On top of the drone's hull we need a deck that carries two battery packs, together 1.36 kg and 105 wide, from y = -42 to 128. It also reaches forward to hold a 0.45 kg camera unit. Datum: midway among the rotors, x across, y aft, in mm.

Posts below take M3 screws at (±57, -26) and (±57, 142); two more only prop the deck at (0, -1) and (0, 88). Upright panels underneath have 10 x 2 tabs: at x = ±65, y = -217, -157, -97, -5, 71 and 125; and across, at (±42, -61). The battery strap is held by M3 screws at (±57, 42). An aerial mast takes M3 at (±10, 155) and (±10, 169), with a cable down its middle at (0, 160).

The camera's frame bolts on with M3 at x = ±59, y = -210, -105 and -75, and should be able to move forward a little for trim. Keep the space between its bolt rows open. Outdoor use, 60 a year.

The load is spread: packs in the middle, propped by six posts, and a light camera out in front. That suits 2 mm phenolic laminate, which weighs about half as much as aluminium and is drilled and routed in one go.

Behind y = -66 the tray is a full deck, 138 mm wide. Ahead of it only two rails remain, each 14 mm wide, running to y = -233 with the camera's space open between them. A flat rail of this section would sag and twist alone. The slots along x = ±65 seat the upright panels directly under the rails, and these make the depth.

Each rail has eleven M3 holes at 15 mm pitch. The camera frame uses three a side and can move one step forward to trim the balance. A 12 x 7 window between the mast screws passes the cable. The rear edge is a shallow arc.

The part in CadQuery (millimetres):

```python
"""Tray."""

import cadquery as cq

PLATE = 2
TAB = 10
SLOT_PLAY = 0.1
M3_CLEAR = 3.3
SIDES = (-1, 1)
HULL_HALF = 69
WALL_X = 65
BULKHEAD_Y = -61
HULL_FRONT = -66
TRAY_CORNER, TRAY_REAR = 175, 189
RAIL_TIP, RAIL_INNER = -233, 55
RAIL_HOLES = [(s * 59, -225 + 15 * k) for s in SIDES for k in range(11)]
TRAY_TABS = (-217, -157, -97, -5, 71, 125)
BULKHEAD_TABS = (-42, 42)
TRAY_SCREW_X = 57
TRAY_POSTS = [(s * TRAY_SCREW_X, y) for s in SIDES for y in (-26, 142)]
STRAP_Y = 42
STRAP_SCREWS = [(s * TRAY_SCREW_X, STRAP_Y) for s in SIDES]
MAST_Y = 162
MAST_POSTS = [(x, y) for x in (-10, 10) for y in (-7, 7)]
MAST_WAY, MAST_WAY_Y = (12, 7), -2


def both_sides(half):
    return half + [(-x, y) for x, y in reversed(half) if x]


def slots(body, points, angle=0):
    """Slots that take the tabs of another plate."""
    width = PLATE + SLOT_PLAY
    return body.pushPoints(points).slot2D(TAB - 0.3 + width, width, angle).cutBlind(PLATE)


plate = (
    cq.Workplane("XY")
    .polyline(both_sides([(HULL_HALF, TRAY_CORNER), (HULL_HALF, RAIL_TIP), (RAIL_INNER, RAIL_TIP), (RAIL_INNER, HULL_FRONT)]))
    .threePointArc((0, TRAY_REAR), (HULL_HALF, TRAY_CORNER))
    .close()
    .extrude(PLATE)
    # the corners at the rear arc stay sharp
    .edges("|Z")
    .filter(lambda e: e.Center().y < 0)
    .fillet(2)
)

plate = (
    plate.pushPoints(RAIL_HOLES + TRAY_POSTS + STRAP_SCREWS + [(x, MAST_Y + y) for x, y in MAST_POSTS])
    .circle(M3_CLEAR / 2)
    .cutBlind(PLATE)
)
plate = slots(plate, [(s * WALL_X, y) for s in SIDES for y in TRAY_TABS], 90)
plate = slots(plate, [(x, BULKHEAD_Y) for x in BULKHEAD_TABS])

window = cq.Sketch().rect(*MAST_WAY).vertices().fillet(2).reset()
plate = plate.pushPoints([(0, MAST_Y + MAST_WAY_Y)]).placeSketch(window).cutBlind(PLATE)

result = plate
```
